- The moving half of a swivel that holds a desk pen's socket at any angle. Datum: the ball's centre, socket upward.
- The ball runs in a seat made for 5.5 mm, with a pressure plate of the same radius below it.
- It is put in from below, through a 5.6 mm bore and a 4.8 mm throat.
- The neck stops on the cup's flared mouth at 23° and in a notch 3.175 mm wide at 68°. Both are made for a 3 mm neck. The cup is 8.2 mm across, its rim 3.1 above the datum.
- The socket's lower face sits at +6.1 and has an M3 × 0.5 thread, 6.7 mm deep, whose first 1.2 mm is bored clear to 3.3 mm.
- Worst load: 10 N sideways, 78.6 mm from the datum, with the neck on its stop.
- Partly visible; 10,000 a year.

Strength settles the material. At the socket's face the 10 N push has a lever of 72.5 mm, so the M3 thread sees 725 N mm. On a root of about 2.4 mm that is some 540 MPa if the face carries nothing, and the 3 mm neck sees about 285 MPa. Brass would bend, so the stud is 420 stainless, hardened after turning and then gilded.

A collar, 4.4 mm across and 0.5 mm thick, gives the socket a square face to tighten on. It cannot be wider, as it has to pass the 4.8 mm throat with 0.2 mm a side. It also starts far enough out to miss the cup at 68°.

A 0.5 mm fillet eases the corner between neck and ball. The 5.8 mm thread stops short of the hole's end, and its run-out at the collar lies in the hole's bored mouth, so the collar seats first. Thread, collar, neck and ball are turned in one chucking, which keeps them in line.

The part in FreeCAD (millimetres):

```python
"""Ball stud."""

import math

import FreeCAD as App
import Part
from FreeCAD import Vector

LEAD_IN = 0.4
BALL_D = 5.5
NECK_D = 3
COLLAR_D = 4.4
COLLAR_T = 0.5
STUD_M, STUD_L, NECK_R, BALL_FLAT = 3, 5.8, 0.5, 2.5
CONE_AT = 6.1


def edge_at(shape, z):
    """The edge centred nearest to height z on the axis."""
    return min(shape.Edges, key=lambda e: e.CenterOfMass.distanceToPoint(Vector(0, 0, z)))


neck = Part.makeCylinder(NECK_D / 2, CONE_AT - COLLAR_T)
collar = Part.makeCylinder(COLLAR_D / 2, COLLAR_T, Vector(0, 0, CONE_AT - COLLAR_T))
shank = Part.makeCylinder(STUD_M / 2, STUD_L, Vector(0, 0, CONE_AT))
below_flat = Part.makeBox(BALL_D, BALL_D, BALL_D, Vector(-BALL_D / 2, -BALL_D / 2, -BALL_FLAT - BALL_D))
neck_z = math.sqrt((BALL_D / 2) ** 2 - (NECK_D / 2) ** 2)

stud = Part.makeSphere(BALL_D / 2).multiFuse([neck, collar, shank]).cut(below_flat).removeSplitter()
stud = stud.makeFillet(NECK_R, [edge_at(stud, neck_z)])
stud = stud.makeChamfer(LEAD_IN, [edge_at(stud, CONE_AT + STUD_L)])

result = stud
Part.show(result)
```
